- Holds the electronics behind a servo motor. Datum: the front joint face and the shaft's axis; sizes run rearward, sideways, up.
- Front: a tube 57.2 mm square, 51.2 mm inside; four M3 screws from within at (±19.2, ±19.2). Plugs up to 12 × 8.6 mm pass through, about 20 mm up.
- Back, at 45.4 mm: a cover 57.2 mm wide, from 28.6 mm below the axis to 57.6 above; M3 screws at (±25.2, -25.2) and (±25.2, 29.9).
- Top, at 57.6 mm: a lid; M3 screws at -16.0 and 42.3 mm, ±24.6.
- Control board upright at 7.8 mm, screws (±17, ±11). Connection board flat, 34.3 mm up, screws at 1.9 and 17.1 mm, ±18.5.
- Rubber cable entries in front and on one side: notches 39.6 mm wide, 23 mm deep.
- Inside, 8.9 mm forward of the joint face: a clamp for a 7.2 mm cable, M3 screw at -20.6, 44.1 mm up; an earth lead, M3 screw at 19.8, 37.4 mm up.
- May reach 22 mm forward above the tube.
- IP54, earthed. 8,000 a year.

The room has to open at the back for the cover and at the top for the lid, so I die-cast it in A380 with the core drawn rearward and one slide drawn upward. The slide also forms both cable notches. Walls are 3 mm; the upper box's floor is 2.7 mm, thinning to 2.4 mm at the front.

If both openings met at the top rear edge, each gasket would have to seal round a corner. A bar 8.2 mm high across the back keeps them apart, so each gasket lies on one milled face.

The upper box reaches 19.6 mm forward for the front lid screws and the cables. Its underside starts 29.0 mm above the axis, 0.4 mm clear of the tube. Side draft is only 0.6 degrees, which keeps the step at the tube to about 0.5 mm.

Boards stand on cast bosses. The lead window is 26 × 10.6 mm, so that plugs pass through a rubber bush and the leads then lie side by side. Lips and 0.8 mm stops on the front face centre the tube and set its gasket. The casting stays unpainted, so every seat conducts.

The part in CadQuery (millimetres):

```python
"""Electronics housing.

The part's origin lies on the shaft's axis in the front joint face: x sideways, y up, z rearward.
Stations are the whole product's x: they run rearward from the motor's flange face, 143.9 mm ahead of this origin. The product's y runs sideways.
LID_SEAM, ENTRY_FOOT and the names that end in _Z are heights from 28.6 mm below the axis; other heights are from the axis.
"""

import math
import cadquery as cq

FRAME = 57.2
HALF = FRAME / 2
SEAMS = (77, 100, 110, 143.5)  # rear shield, front tube, spacer ring, rear tube, housing
BOX_AT = 124.3
COVER_SEAM = 189.7
LID_SEAM = 86.6
GASKET_GAP = 0.8
WALL = 3
ROOM = HALF - WALL
STOCK = 0.4  # on cast faces that are machined
OUTER_DRAFT, INNER_DRAFT = 1, 2
ROOT_R = 0.8  # inside corners of the castings
M3_CLEAR = 3.4
HOUSING_SCREW = 19.2
STOP_PAD_D = 5.4
LIP_W, LIP_T, LIP_H, LIP_PLAY = 10, 1.5, 2.6, 0.25
HOUSING_AT = SEAMS[3] + GASKET_GAP / 2
HOUSING_L = COVER_SEAM - GASKET_GAP / 2 - HOUSING_AT
OVERHANG = HOUSING_AT - BOX_AT
BOX_UNDER, BOX_TOP = 29, LID_SEAM - GASKET_GAP / 2 - HALF
BOX_R, FOOT_R, SIDE_DRAFT, CORE_DRAFT = 4.5, 2.5, 0.6, 1.5
DECK_TOP, DECK_T, DECK_END, DECK_OPEN = 31.7, 2.7, 165, 15.3  # behind the front wall the deck goes on as two ledges
BRIDGE_FOOT = 49.4  # a bar across the open back, so that each of the two gaskets lies on one milled face
CLAMP_AT, FRAME_BOND, FRAME_BOND_Z, POST_R, POST_TAP = (135, -20.6), (135, 19.8), 66, 3, 5.5  # posts for the cable clamp and the earth lead
COVER_SCREWS = [(side * 25.2, y) for y in (-25.2, 29.9) for side in (1, -1)]
LID_SCREW_X, LID_SCREW_Y = (127.9, 186.2), 24.6
SCREW_RIB, LID_RIB, SCREW_TAP = 3, 3.4, 7
WINDOW_Y, WINDOW, WINDOW_DRAFT = 17.5, (26, 10.6, 3), 3  # every plug passes through its bush
NOTCH_W, NOTCH_FLOOR, NOTCH_R = 39.6, 34.6, 3
ENTRY_FOOT = 58.2
NIPPLES = ((-13, 10.4), (-4.8, 18.5), (4.8, 10.4), (13, 18.5))
ENTRY_Z = ENTRY_FOOT + NIPPLES[-1][1]
STOP_CABLE_D = 7.2
CLAMP_T = 0.6
CLAMP_GRIP = 0.2
CLAMP_Z = ENTRY_Z - STOP_CABLE_D / 2 + CLAMP_GRIP - CLAMP_T
SIDE_ENTRY_X = 156.8
BOARD_BOSS_R = 2.8
CONTROL_AT = 151.7
CONTROL_SCREWS = [(side * 17, y) for y in (-11, 11) for side in (1, -1)]
PORTS_X = 156.5
PORTS_Z = 62.9
PORTS_SCREWS = [(x, side * 18.5) for x in (-10.7, 4.5) for side in (1, -1)]


def across_x(points):
    """An outline's upper half, completed by its mirror image below."""
    return [*points, *((p[0], -p[1], *p[2:]) for p in reversed(points))]


def across_y(points):
    """An outline's right half, completed by its mirror image on the left."""
    return [*points, *((-p[0], *p[1:]) for p in reversed(points))]


def oblong(x0, y0, x1, y1, radius=0):
    return [(x0, y0, radius), (x1, y0, radius), (x1, y1, radius), (x0, y1, radius)]


def outline(corners, plane):
    """A closed wire on a plane from corners (x, y) or (x, y, radius)."""
    arcs = []
    for before, corner, after in zip(corners[-1:] + corners[:-1], corners, corners[1:] + corners[:1]):
        at, radius = cq.Vector(*corner[:2]), corner[2] if len(corner) > 2 else 0
        back, on = (cq.Vector(*before[:2]) - at).normalized(), (cq.Vector(*after[:2]) - at).normalized()
        half = back.getAngle(on) / 2
        run = radius / math.tan(half)
        middle = at + (back + on).normalized() * (radius / math.sin(half) - radius)
        arcs.append((radius, at + back * run, middle, at + on * run))
    wire = cq.Workplane(plane).moveTo(arcs[-1][3].x, arcs[-1][3].y)
    for radius, start, middle, end in arcs:
        wire = wire.lineTo(start.x, start.y)
        if radius:
            wire = wire.threePointArc((middle.x, middle.y), (end.x, end.y))
    return wire.close()


def level(z, way=1):
    """A plane across the shaft's axis that faces rearward, or forward with way -1; y stays up."""
    return cq.Plane(origin=(0, 0, z), xDir=(way, 0, 0), normal=(0, 0, way))


def plan(y, way=1):
    """A level plane of the housing, y above the axis, drawn on with the product's x and y; with way -1 it faces down and y is reversed."""
    return cq.Plane(origin=(0, y, -HOUSING_AT), xDir=(0, 0, 1), normal=(0, way, 0))


def rise(height, degrees):
    return height * math.tan(math.radians(degrees))


def discs(places, d, plane):
    return cq.Workplane(plane).pushPoints(places).circle(d / 2)


PITCH = {2.5: 0.45, 3: 0.5, 4: 0.7}


def core_depth(d, thread):
    return round(thread + 2 * PITCH[d], 1)


def taps(places, d, thread, plane):
    """Blind threads, mouth on the plane, with their deeper core holes."""
    core, floor = d - PITCH[d], -core_depth(d, thread)
    section = [(0, floor - rise(core / 2, 20)), (core / 2, floor), (core / 2, -thread), (d / 2, -thread), (d / 2, 0), (0, 0)]
    tool = cq.Workplane("XZ").polyline(section).close().revolve(360, (0, 0, 0), (0, 1, 0)).val()
    return cq.Workplane(plane).pushPoints(places).eachpoint(lambda loc: tool.moved(loc), True)


HOUSING_SCREWS = [(x, y) for x in (HOUSING_SCREW, -HOUSING_SCREW) for y in (HOUSING_SCREW, -HOUSING_SCREW)]


def side_at(x):
    """Half the housing's width at a station: its sides have draft."""
    return HALF - rise(HOUSING_AT + HOUSING_L - x, SIDE_DRAFT)


HOUSING_END = HOUSING_AT + HOUSING_L
RIB_X, BOSS_Y = COVER_SCREWS[0][0] - SCREW_RIB, LID_SCREW_Y - LID_RIB
FRONT_BOSS_X, REAR_BOSS_X, BRIDGE_AT = LID_SCREW_X[0] + LID_RIB, LID_SCREW_X[1] - LID_RIB, HOUSING_END - WALL
LID_SCREWS = [(x, side * LID_SCREW_Y) for x in LID_SCREW_X for side in (1, -1)]
PORTS_BOSSES = [(PORTS_X + x, y) for x, y in PORTS_SCREWS]
LOWER_ROOM = [(RIB_X, -ROOM, 1.3), (RIB_X, -RIB_X, 2), (ROOM, -RIB_X, 1.3), (ROOM, COVER_SCREWS[2][1] - SCREW_RIB, 1.3), (RIB_X, COVER_SCREWS[2][1] - SCREW_RIB, 1.4)]
UPPER_ROOM = [(BRIDGE_AT, BOSS_Y, 1.6), (REAR_BOSS_X, BOSS_Y, 1.5), (REAR_BOSS_X, side_at(REAR_BOSS_X) - WALL, 1.6), (FRONT_BOSS_X, side_at(FRONT_BOSS_X) - WALL, 1.6), (FRONT_BOSS_X, BOSS_Y, 1.5), (BOX_AT + WALL, BOSS_Y, 1.6)]

top, rear = BOX_TOP + STOCK, HOUSING_L + STOCK


def housing_core():
    """What the die's core forms from behind: the lower room, the way up between the ledges, the opening under the bar and the window."""
    core = cq.Workplane("XY")
    for height, end in ((DECK_TOP - DECK_T + 0.6, HOUSING_AT + WALL), (DECK_TOP + 2, DECK_END), (BRIDGE_FOOT, REAR_BOSS_X - 1)):
        room = outline(across_y([*LOWER_ROOM, (RIB_X, height)]), level(rear, -1))
        core = core.union(room.extrude(rear + HOUSING_AT - end, taper=CORE_DRAFT))
    way_up = outline(oblong(-DECK_OPEN, WINDOW_Y, DECK_OPEN, DECK_TOP + 2.5), level(rear, -1))
    core = core.union(way_up.extrude(rear - WALL - 1.5, taper=CORE_DRAFT))
    w, h, radius = WINDOW
    window = outline(oblong(-w / 2, WINDOW_Y - h / 2, w / 2, WINDOW_Y + h / 2, radius), level(WALL, -1))
    return core.union(window.extrude(WALL, taper=WINDOW_DRAFT))


def housing_slide():
    """What the die's slide forms from above: the connector box and the notches for the cable entries."""
    lean = rise(top - NOTCH_FLOOR, CORE_DRAFT)
    notch = across_y([(NOTCH_W / 2 - lean, NOTCH_FLOOR, NOTCH_R), (NOTCH_W / 2, top)])
    side = cq.Plane(origin=(HALF + 2, 0, SIDE_ENTRY_X - HOUSING_AT), xDir=(0, 0, 1), normal=(-1, 0, 0))
    return (
        outline(across_x(UPPER_ROOM), plan(top, -1))
        .extrude(top - DECK_TOP, taper=CORE_DRAFT)
        .faces("<Y")
        .edges()
        .fillet(ROOT_R)
        .union(outline(notch, level(-OVERHANG - 2)).extrude(WALL + 4))
        .union(outline(notch, side).extrude(WALL + 4))
    )


# the outer form, with its milled top and rear faces and the step under the connector box
profile = [
    (-FRAME, 0),
    (BOX_UNDER, 0),
    (BOX_UNDER + rise(OVERHANG + 1, OUTER_DRAFT), -OVERHANG - 1),
    (BOX_TOP, -OVERHANG - 1),
    (BOX_TOP, HOUSING_L),
    (-FRAME, HOUSING_L),
]
housing = (
    outline(across_y([(HALF, -HALF, FOOT_R), (HALF, top + 2)]), level(rear, -1))
    .extrude(rear + OVERHANG, taper=SIDE_DRAFT)
    .intersect(cq.Workplane("YZ").polyline(profile).close().extrude(FRAME, both=True))
    .faces("<Z")
    .edges("|Y")
    .fillet(BOX_R)
    .cut(housing_core())
    .cut(housing_slide())
)

# four lips that centre a tube on the front face, and four pads that limit the gasket's squeeze
lip = outline(oblong(ROOM - LIP_PLAY - LIP_T, -LIP_W / 2, ROOM - LIP_PLAY, LIP_W / 2, 0.6), level(0, -1)).extrude(LIP_H, taper=5)
for k in range(4):
    housing = housing.union(lip.rotate((0, 0, 0), (0, 0, 1), 90 * k))
housing = housing.union(discs(HOUSING_SCREWS, STOP_PAD_D, level(0, -1)).extrude(GASKET_GAP))

# bosses for the boards, posts for the cable clamp and the earth lead
housing = housing.union(discs(CONTROL_SCREWS, 2 * BOARD_BOSS_R + 0.4, level(WALL)).extrude(CONTROL_AT - HOUSING_AT - WALL, taper=INNER_DRAFT))
housing = housing.union(discs(PORTS_BOSSES, 2 * BOARD_BOSS_R + 0.2, plan(DECK_TOP)).extrude(PORTS_Z - HALF - DECK_TOP, taper=INNER_DRAFT))
for (x, y), z, out in ((CLAMP_AT, CLAMP_Z, -ROOM - 0.5), (FRAME_BOND, FRAME_BOND_Z, FRAME_BOND[1] + POST_R)):
    y0, y1 = sorted((y - math.copysign(POST_R + 0.3, y), out))
    post = outline(oblong(FRONT_BOSS_X - 1.8, y0, x + POST_R + 0.3, y1, 1.5), plan(DECK_TOP))
    housing = housing.union(post.extrude(z - HALF - DECK_TOP, taper=INNER_DRAFT))

PORTS_TAP, LEDGE_TAP = 4.2, 5.5  # blind in the front wall, right through the ledges

housing = (
    housing.cut(discs(HOUSING_SCREWS, M3_CLEAR, level(-GASKET_GAP)).extrude(GASKET_GAP + WALL))
    .cut(discs(CONTROL_SCREWS, 2.5, level(0)).extrude(CONTROL_AT - HOUSING_AT))
    .cut(taps(COVER_SCREWS, 3, SCREW_TAP, level(HOUSING_L)))
    .cut(taps(LID_SCREWS, 3, SCREW_TAP, plan(BOX_TOP)))
    .cut(taps(PORTS_BOSSES[:2], 2.5, PORTS_TAP, plan(PORTS_Z - HALF)))
    .cut(discs(PORTS_BOSSES[2:], 2.5, plan(PORTS_Z - HALF)).extrude(-LEDGE_TAP))
    .cut(taps([CLAMP_AT], 3, POST_TAP, plan(CLAMP_Z - HALF)))
    .cut(taps([FRAME_BOND], 3, POST_TAP, plan(FRAME_BOND_Z - HALF)))
)

result = housing
```
